This housing is the elbow of a collaborative robot arm. It holds the elbow drive and joins it to the upper arm. Datum: where the joint axis z crosses the arm axis x.

- Reducer, from -z: body 90 mm, flange 115 x 9 mm seated at z = -77, twelve M4 screws on 102 mm.
- Motor unit, from +z: 111 mm flange, bearing on z = -68 and drawn toward the reducer by those screws.
- Sealing ring: 118 mm, 6 mm deep, in the mouth at z = -98.
- Upper arm: spigot 110 x 14 mm, shoulder at x = 85, eight radial M5 threads at mid-length. A rubber band 2.3 mm thick, moulded 124 mm outside, is stretched over them onto a 121 mm seat.
- Cap: 140 mm, on a plane through z = 56 that rises 10 degrees toward the arm; three M3 screws.

Peak torque is 204 N m. Coolant splashes the outside. We need 300 a year.

A hollow tee with three open ends wastes most of a billet, and 300 a year won't carry a die-casting tool. I sand cast it in A356 on one core and machine it from its three ends.

The barrel is 140 mm outside with a 4.5 mm wall, and a 10 mm blend leads into the branch. Between the two drive halves stands a 9 mm ring with a 90 mm bore, which centres the reducer. The peak torque puts 204 / 0.051 / 12 = 333 N on each screw there, which clamping friction can take.

Under the cap the wall thickens to an 8.5 mm rim, 12 mm deep, so that the M3 threads have metal round them. The opening stays 123 mm wide, and the 111 mm motor flange passes. The branch is cored with a thick wall, because the spigot's bore and the band's seat are both cut from it; 5.5 mm remains between them for the countersunk screws.

The model, in build123d:

```python
"""Elbow housing."""

from dataclasses import dataclass
from functools import cache
from math import cos, radians, sin, tan
from build123d import *

PITCH = {3: 0.5, 4: 0.7, 5: 0.8, 6: 1, 8: 1.25, 10: 1.5}  # ISO metric coarse
TAP_DRILL = {3: 2.5, 4: 3.3, 5: 4.2, 6: 5, 8: 6.8, 10: 8.5}
CLEAR = {3: 3.4, 4: 4.5, 5: 5.5, 6: 6.6, 8: 9, 10: 11}  # ISO 273 medium
SUNK_HEAD = 2.24  # ISO 10642 head over thread diameter
LEAD_IN = 0.5
JOINT_GAP = 2
BAND_T = 1.5  # depth of the band's seat; the band itself is thicker and stands out
SINK = 0.3  # radial screw heads under the band's seat
CAST_STOCK = 2
RIM_DEPTH = 12  # thickened rim under a cap


@dataclass(frozen=True)
class Socket:
    """Where two links meet: a spigot in a bore, and a ring of countersunk screws under a rubber band."""
    r: float
    bore: float  # radius
    depth: float
    m: int  # screws
    count: int
    length: int
    rim: float  # of the spigot, which carries the threads


ELBOW_SOCKET = Socket(r=62, bore=55, depth=14, m=5, count=8, length=16, rim=11)
WRIST_SOCKET = Socket(r=52, bore=45, depth=11, m=4, count=8, length=12, rim=7)


@dataclass(frozen=True)
class Brake:
    name: str
    d: float
    height: float
    shaft: float  # also the tail bearing's bore
    flats: float
    standoff: int


MEDIUM_BRAKE = Brake("Medium", d=66, height=17, shaft=25, flats=23, standoff=20)
BRAKE_FLANGE_T = 3.5
BEARING_W = 7
WAVE_ROOM, BEARING_LIP = 1, 1.5
TUBE_BEARING_W = 5
BOARD_T = 1.6
RING_T = 3
READ_GAP = 0.5
READER = (7, 9, 2)
SUPPORT_LEG = 8


@dataclass(frozen=True)
class Drive:
    """A hollow strain wave unit and its frameless motor. z = 0 is the reducer's seat, +z points to the cap."""
    size: int
    flange_d: float
    flange_t: float
    pcd: float
    m: int
    body_d: float
    body_depth: float
    out_z: float
    out_d: float
    out_pcd: float
    out_count: int
    out_m: int
    in_z: float
    in_d: float
    in_pcd: float
    in_m: int
    shaft_d: float
    bore: float
    stator_d: float
    stack: float
    winding: float
    gap_d: float
    rotor_bore: float
    ring: float  # the housing's seat ring
    clamp: float  # the motor housing's flange
    collar_r: float
    web: float  # under the output screws
    out_screw: int
    brake: Brake
    board: str = "Drive board"
    lead: float = 2.2  # the motor's leads, and the pitch of their plug
    lead_pitch: float = 3.5
    nest: float = 0  # the tail bearing reaches so far in among the windings

    out_thread = property(lambda d: 1.5 * d.out_m)
    mouth_r = property(lambda d: d.flange_d / 2 + 1.5)
    clamp_r = property(lambda d: d.pcd / 2 + d.m + 0.5)
    stack_z = property(lambda d: d.in_z + 1)
    room_z = property(lambda d: d.stack_z + d.stack + d.winding + 1)
    bearing_z = property(lambda d: d.room_z + 0.5 - d.nest)
    back_z = property(lambda d: d.bearing_z + BEARING_W + WAVE_ROOM + BEARING_LIP)
    board_z = property(lambda d: d.back_z + BRAKE_FLANGE_T + d.brake.standoff)
    motor_ring_z = property(lambda d: d.board_z - READER[2] - READ_GAP - RING_T)
    output_ring_z = property(lambda d: d.board_z + BOARD_T + READER[2] + READ_GAP)
    tube_end_z = property(lambda d: d.board_z + BOARD_T + SUPPORT_LEG + TUBE_BEARING_W + 0.5)
    lead_hole = property(lambda d: d.winding + 1)
    lead_z = property(lambda d: d.room_z - d.lead_hole / 2)


ELBOW_DRIVE = Drive(size=25, flange_d=115, flange_t=9, pcd=102, m=4, body_d=90, body_depth=27.5, out_z=21, out_d=76, out_pcd=57, out_count=12, out_m=4,
                    in_z=33.5, in_d=42, in_pcd=35.5, in_m=3, shaft_d=35, bore=29, stator_d=85, stack=23, winding=5.5, gap_d=63, rotor_bore=51,
                    ring=9, clamp=7, collar_r=55.5, web=8, out_screw=12, brake=MEDIUM_BRAKE)
REDUCER_SCREWS = 12


@dataclass(frozen=True)
class Cap:
    """A cap on a slanted seam, which crosses the joint's axis at top."""
    r: float
    top: float
    tilt: float
    height: float
    opening: float  # radius


ELBOW_CAP = Cap(r=70, top=56, tilt=10, height=22, opening=61.5)
CAP_SCREW_IN = 3.8
CAP_SCREW_ANGLES = (0, 120, 240)
CAP_THREAD = 8


@dataclass(frozen=True)
class Tee:
    """A joint housing: the barrel lies along z with its output end at -low, the branch along +x."""
    cap: Cap
    low: float
    wall: float
    blend: float
    socket: Socket
    drive: Drive

    r = property(lambda t: t.cap.r)
    reach = property(lambda t: t.r + 1 + t.socket.depth)
    seat_z = property(lambda t: t.drive.out_z - t.low)


ELBOW_TEE = Tee(ELBOW_CAP, low=98, wall=4.5, blend=10, socket=ELBOW_SOCKET, drive=ELBOW_DRIVE)
LINK_TEE = Tee(ELBOW_CAP, low=72, wall=4.5, blend=12, socket=WRIST_SOCKET, drive=ELBOW_DRIVE)  # carried by the elbow's output
UP = (Align.CENTER, Align.CENTER, Align.MIN)
DOWN = (Align.CENTER, Align.CENTER, Align.MAX)
FLIP = Rot(180, 0, 0)


def outline(corners, plane=Plane.XY):
    """A closed sketch. A corner's third number rounds it, or chamfers it if negative."""
    with BuildSketch(plane) as sketch:
        with BuildLine():
            Polyline(*[c[:2] for c in corners], close=True)
        make_face()
        for x, y, size in (c for c in corners if len(c) > 2 and c[2]):
            corner = sketch.vertices().sort_by_distance((x, y, 0))[0]
            fillet(corner, size) if size > 0 else chamfer(corner, -size)
    return sketch.sketch


def section(corners):
    """Half of a round piece, as (radius, z)."""
    return outline(corners, Plane.XZ)


def around(r, angles, z=0.0):
    """Places on a circle: at the given angles, or so many evenly spaced, half a step off the x axis."""
    angles = [(k + 0.5) * 360 / angles for k in range(angles)] if isinstance(angles, int) else angles
    return [Rot(0, 0, a) * Pos(r, 0, z) for a in angles]


def radial(r, angles, z):
    """Places on a cylinder, each with its z pointing outward."""
    return [at * Rot(0, 90, 0) for at in around(r, angles, z)]


def drill(places, d, depth, pointed=False):
    with Locations(*places):
        Cylinder(d / 2, depth, align=DOWN, mode=Mode.SUBTRACT)
        if pointed:
            with Locations((0, 0, -depth)):
                Cone(0, d / 2, d / 2 / tan(radians(59)), align=DOWN, mode=Mode.SUBTRACT)


def tap(places, m, depth):
    """Blind threads, drilled three pitches deeper."""
    drill(places, m, depth)
    drill(places, TAP_DRILL[m], depth + 3 * PITCH[m])


def countersink(places, m, depth, sunk=0.0):
    """For ISO 10642 heads whose top lies at the places."""
    top = SUNK_HEAD * m / 2 + sunk
    drill(places, CLEAR[m], depth)
    with Locations(*[at * Pos(0, 0, sunk) for at in places]):
        Cone(CLEAR[m] / 2, top, top - CLEAR[m] / 2, align=DOWN, mode=Mode.SUBTRACT)


def ring(outer_d, inner_d, z0, z1):
    return section([(inner_d / 2, z0), (outer_d / 2, z0), (outer_d / 2, z1), (inner_d / 2, z1)])


def socket_screws(s):
    """In a socket's frame: z = 0 is its end face, and +z points to its mate."""
    return radial(s.r - BAND_T - SINK, s.count, -s.depth / 2)


def cut_socket(s, at):
    """The band's seat, the H7 bore and the ring of countersunk holes."""
    axis, seat, side = Axis(at), s.r - BAND_T, at * Rot(0, 0, 100)
    revolve(side * ring(2 * s.r + 28, 2 * seat, -s.depth, 1), axis, mode=Mode.SUBTRACT)
    revolve(side * section([(0, -s.depth - 1), (s.bore, -s.depth - 1), (s.bore, -LEAD_IN), (s.bore + LEAD_IN, 0), (0, 0)]), axis, mode=Mode.SUBTRACT)
    countersink([at * p for p in socket_screws(s)], s.m, seat - s.bore + 1, SINK + 1)


def seam(c):
    """The slanted face that a cap sits on; its x rises toward the branch."""
    return Pos(0, 0, c.top) * Rot(0, -c.tilt, 0)


def branch(t):
    """The socket at the end of a tee's branch; its x points to the cap."""
    return Plane(origin=(t.reach, 0, 0), x_dir=(0, 0, 1), z_dir=(1, 0, 0)).location


def cap_screws(c):
    """A hole that leans outward with the seam starts so much further in, and so stays in the middle of the rim."""
    radii = [c.r - CAP_SCREW_IN - max(0, cos(radians(a))) * (CAP_THREAD + 1) / 2 * sin(radians(c.tilt)) for a in CAP_SCREW_ANGLES]
    return [Pos(r * cos(radians(a)) / cos(radians(c.tilt)), r * sin(radians(a))) * Rot(0, 0, a) for r, a in zip(radii, CAP_SCREW_ANGLES)]


def tee_outside(t, low, reach, above=0.0):
    """Barrel and branch, blended, between the output end and the seam."""
    with BuildPart() as tee:
        Cylinder(t.r, 4 * t.r, rotation=(0, 0, 180))
        with BuildSketch(Plane.YZ):
            Circle(t.socket.r)
        extrude(amount=2 * t.r)
        fillet([e for e in tee.edges() if e.geom_type not in (GeomType.LINE, GeomType.CIRCLE)], t.blend)
        split(bisect_by=Plane.XY.offset(-low), keep=Keep.TOP)
        split(bisect_by=Plane.YZ.offset(reach), keep=Keep.BOTTOM)
        split(bisect_by=Plane(seam(t.cap)).offset(above), keep=Keep.BOTTOM)
    return tee.part


def cast_floor(t):
    """Where the cored room begins: behind the seat ring, or behind the link housing's floor."""
    return (t.drive.web - t.low - JOINT_GAP if t is LINK_TEE else t.seat_z + t.drive.ring) + CAST_STOCK


def tee_room(t):
    """The cored room of barrel and branch"""
    floor, bore = cast_floor(t), t.socket.bore - CAST_STOCK - 0.5
    with BuildPart() as room:
        with Locations((0, 0, floor)):
            Cylinder(t.r - t.wall, 3 * t.r, rotation=(0, 0, 180), align=UP)
        fillet(room.edges().sort_by(Axis.Z)[0], 2)
        split(bisect_by=Plane(seam(t.cap)).offset(-RIM_DEPTH), keep=Keep.BOTTOM)
        fillet(room.faces().sort_by(Axis.Z)[-1].edges(), 2.5)
        Cylinder(t.cap.opening, 2 * t.r, rotation=(0, 0, 180), align=UP)
        with BuildSketch(Plane.YZ):
            Circle(bore)
            split(bisect_by=Plane.XZ.offset(-floor - 2), keep=Keep.BOTTOM)
        extrude(amount=t.r)
        with BuildSketch(Plane.YZ.offset(t.r)):
            Circle(bore)
        extrude(amount=t.r)
    return room.part


def drive_seat(t):
    """The machined mouth, the H7 bore for the reducer and the two faces of the seat ring"""
    d, back = t.drive, t.seat_z + t.drive.ring
    return [(0, -t.low), (d.mouth_r + LEAD_IN, -t.low), (d.mouth_r, LEAD_IN - t.low), (d.mouth_r, t.seat_z), (d.body_d / 2, t.seat_z, -LEAD_IN), (d.body_d / 2, back),
            (d.clamp_r + 0.5, back), (d.clamp_r + 0.5, back + CAST_STOCK + 1), (0, back + CAST_STOCK + 1)]


def joint_housing(t):
    with BuildPart() as housing:
        add(tee_outside(t, t.low, t.reach))
        add(tee_room(t), mode=Mode.SUBTRACT)
        revolve(section(drive_seat(t)), Axis.Z, mode=Mode.SUBTRACT)
        drill([at * FLIP for at in around(t.drive.pcd / 2, REDUCER_SCREWS, t.seat_z)], CLEAR[t.drive.m], t.drive.ring + 1)
        cut_socket(t.socket, branch(t))
        tap([seam(t.cap) * at for at in cap_screws(t.cap)], 3, CAP_THREAD)
    return housing.part


@cache
def make_elbow_housing():
    return joint_housing(ELBOW_TEE)


result = make_elbow_housing()
```
